This is the upper deck of a camera quadcopter. It ties the frame's standoffs together and carries the battery. Datum: centreline x = 0, nose toward -y, mm.

- M3 standoffs below at (±15.5, -117.5), (±28, -111.5), (±77.3, -108.2), (±85, -94.2), (±14, -87.5), (±26, -70), (±25, 15.5), (±58.3, 76.5), (±78.9, 87.8), (±68.9, 105.2).
- Video transmitter below: M3 on a 30.5 square about (0, 31.25).
- Circuit boards below, screwed to the bottom plate and not to this one: M3 on a 30.5 square about (0, -44.5). The battery's pad, on top, has four 11.5 by 5.5 slots on that square's diagonals, 18.3 from its centre, and an air hole at (10, -44.5); the plate opens under them.
- Antenna jacks, 6.5 holes: (±48, -80.5).
- Press nuts, 4.2 holes: (±5.8, 76), (±17.4, 76).
- Two 20 mm battery straps cross at y = ±29.
- A gear, 19.5 across, x 6.7 to 10.3, has its axis at y = -118, 5 below the plate, and reaches up through it.
- Side panels clip on at y = -2, 33 from the centreline.
- The tail panel's tab, 7 by 3, is centred at y = 87.7.
- Loads: 21 N up at each of four motors on arms below; battery 21 N down; battery plug 60 N forward on the tail panel, whose tabs bear on this plate and the bottom one.
- Keep it light. 12,000 a year.

The arms below take the motors' bending, so this plate mostly ties the standoffs in its own plane. Phenolic laminate 3 mm thick does that at about half the weight of aluminium, and it routs from sheet in one outline with its holes.

The plate spreads to the outer standoffs at front and rear and narrows to 66 mm at the waist. Four ears widen it there to 75 mm. Each holds a 22 by 2.5 mm slot for a 20 mm strap and keeps 2.75 mm of material outside it, or 2.3 mm at the tail ends of the rear two.

A 5 mm wide notch, open at the nose, lets the gear through with 0.7 mm on each side. Slots of 9 by 2.5 mm near the waist's edges take the side panels' barbs. The tail panel's tab has a slot 3.2 mm wide, 0.2 more than the panel. The standoff holes are 3.2 mm for M3, and the outline's corners are rounded to 2 mm.

The part in FreeCAD (millimetres):

```python
"""Top plate."""

import math

import FreeCAD as App
import Part
from FreeCAD import Vector

PLATE_T = 3
M3_CLEAR = 3.2
PRESS_NUT_D = 4.2
CORNER_R = 1.5
FRONT_MOTOR, FRONT_SWEEP = (180, -156), -29
REAR_MOTOR, REAR_SWEEP = (177, 156), 30


def on_arm(motor, sweep, s, t):
    c, n = math.cos(math.radians(sweep)), math.sin(math.radians(sweep))
    return (motor[0] + s * c - t * n, motor[1] + s * n + t * c)


def front(s, t):
    return on_arm(FRONT_MOTOR, FRONT_SWEEP, s, t)


def rear(s, t):
    return on_arm(REAR_MOTOR, REAR_SWEEP, s, t)


FRONT_POSTS = [front(-113, t) for t in (-8, 8)]
REAR_POSTS = [rear(-119, t) for t in (-10, 10)]
ROOT_POST = rear(-142.5, -9.5)
SHOULDER_POSTS = [(28, -111.5), (26, -70)]
HOOD_POSTS = [(15.5, -117.5), (14, -87.5)]
WAIST_POST = (25, 15.5)
NOSE_Y = -123
CHEST_Y = -113
CHEST = [(25.2, -119.6), (37, CHEST_Y), (73, CHEST_Y)]
FRONT_HALF, REAR_HALF = 13, 15
FRONT_DECK_END, REAR_DECK_END = -106, -109.5
HIP = [(22, 24.5), (22, 49), (31, 58), rear(-167, -REAR_HALF)]
TAIL_CORNER = rear(-155, REAR_HALF)
DECK_X = 33
EAR_X = 37.5
EARS = [(-47, -12), (9, 44)]
STRAP_SLOT = (22, 2.5)  # passes a 20 mm strap, which comes with the battery
DECK_STRAPS = (-29, 29)  # each of the pack's straps runs under the top plate from slot to slot, in a way of the slots' size
CLIP_REACH = 6
BARB_W = 6
BARB_L = 2.6
TOP_CLIPS = [-2]
STACK_PITCH = 30.5  # the standard pattern of FPV boards
STACK_Y, VTX_Y = -44.5, 31.25
STACK_SLOT_R, AIR_HOLE = 18.3, (10, STACK_Y)
SMA_AT, SMA_HOLE = (48, -80.5), 6.5  # SMA bulkhead, 1/4-36
STOP_Y = (72, 80)
STOP_SCREWS = [(x, sum(STOP_Y) / 2) for x in (-17.4, -5.8, 5.8, 17.4)]
TAIL_PANEL_Y = 86.2
TAIL_PANEL_T = PLATE_T
TOP_TAB = 7
TAB_R = 1.3
TAB_PLAY = 0.2
GEAR_X = (6.7, 10.3)


def both_sides(points):
    return [*points, *((-x, y) for x, y in points)]


def symmetric(half):
    """A whole outline from its left half."""
    return [*half, *((-x, y) for x, y in reversed(half))]


def square(pitch, y=0):
    return [(i * pitch / 2, y + j * pitch / 2) for j in (-1, 1) for i in (-1, 1)]


def outline(points, radius):
    """A plate with this outline, its corners rounded."""
    corners = [Vector(x, y, 0) for x, y in points]
    arcs = []
    for i, p in enumerate(corners):
        u = (corners[i - 1] - p).normalize()
        v = (corners[(i + 1) % len(corners)] - p).normalize()
        angle = u.getAngle(v) / 2
        reach = radius / math.tan(angle)
        middle = p + (u + v).normalize() * (radius / math.sin(angle) - radius)
        arcs.append((p + u * reach, middle, p + v * reach))
    edges = []
    for i, arc in enumerate(arcs):
        edges.append(Part.LineSegment(arcs[i - 1][2], arc[0]).toShape())
        edges.append(Part.Arc(*arc).toShape())
    return Part.Face(Part.Wire(edges)).extrude(Vector(0, 0, PLATE_T))


def slot(at, length, width, angle=0):
    """A cutter for a slot of this overall length, centred at a point."""
    r = width / 2
    s = length / 2 - r
    edges = [
        Part.LineSegment(Vector(-s, -r, 0), Vector(s, -r, 0)).toShape(),
        Part.Arc(Vector(s, -r, 0), Vector(s + r, 0, 0), Vector(s, r, 0)).toShape(),
        Part.LineSegment(Vector(s, r, 0), Vector(-s, r, 0)).toShape(),
        Part.Arc(Vector(-s, r, 0), Vector(-s - r, 0, 0), Vector(-s, -r, 0)).toShape(),
    ]
    cutter = Part.Face(Part.Wire(edges)).extrude(Vector(0, 0, PLATE_T))
    cutter.Placement = App.Placement(Vector(at[0], at[1], 0), App.Rotation(Vector(0, 0, 1), angle))
    return cutter


def hole(at, diameter):
    return Part.makeCylinder(diameter / 2, PLATE_T, Vector(at[0], at[1], 0))


def barb_slots(edge, clips):
    x = edge - CLIP_REACH + BARB_L + 0.1 - STRAP_SLOT[1] / 2
    return [slot(p, BARB_W + 3, STRAP_SLOT[1], 90) for p in both_sides([(x, y) for y in clips])]


def tab_slot(tab):
    width = TAIL_PANEL_T + TAB_PLAY
    return slot((0, TAIL_PANEL_Y + TAIL_PANEL_T / 2), tab + 2 * TAB_R + width, width)


ears = [p for a, b in EARS for p in ((DECK_X, a), (EAR_X, a + 5), (EAR_X, b - 4), (DECK_X, b))]
half = [(19.3, NOSE_Y), *CHEST[1:], front(FRONT_DECK_END, -12.8), front(FRONT_DECK_END, FRONT_HALF), front(-172, FRONT_HALF), (DECK_X, -56), *ears, (34, 54), HIP[-1],
        rear(REAR_DECK_END, -REAR_HALF), rear(REAR_DECK_END, REAR_HALF), TAIL_CORNER]
plate = outline(symmetric(half), 2)

gear_x = sum(GEAR_X) / 2
cutters = [outline([(gear_x + x, NOSE_Y + y) for x, y in ((-2.5, -15), (2.5, -15), (2.5, 15), (-2.5, 15))], CORNER_R)]  # for the pinion
cutters += [slot(p, *STRAP_SLOT, 90) for p in both_sides([(DECK_X + 0.5, y) for y in DECK_STRAPS])]
cutters += [*barb_slots(DECK_X, TOP_CLIPS), tab_slot(TOP_TAB)]
for angle in (45, 135, 225, 315):
    a = math.radians(angle)
    cutters.append(slot((STACK_SLOT_R * math.cos(a), STACK_Y + STACK_SLOT_R * math.sin(a)), 10, M3_CLEAR, angle))

posts = both_sides([*FRONT_POSTS, *REAR_POSTS, ROOT_POST, *SHOULDER_POSTS, *HOOD_POSTS, WAIST_POST])
cutters += [hole(p, M3_CLEAR) for p in [*posts, *square(STACK_PITCH, VTX_Y), AIR_HOLE]]
cutters += [hole(p, PRESS_NUT_D) for p in STOP_SCREWS]
cutters += [hole(p, SMA_HOLE) for p in both_sides([SMA_AT])]

result = plate.cut(cutters)
Part.show(result)
```
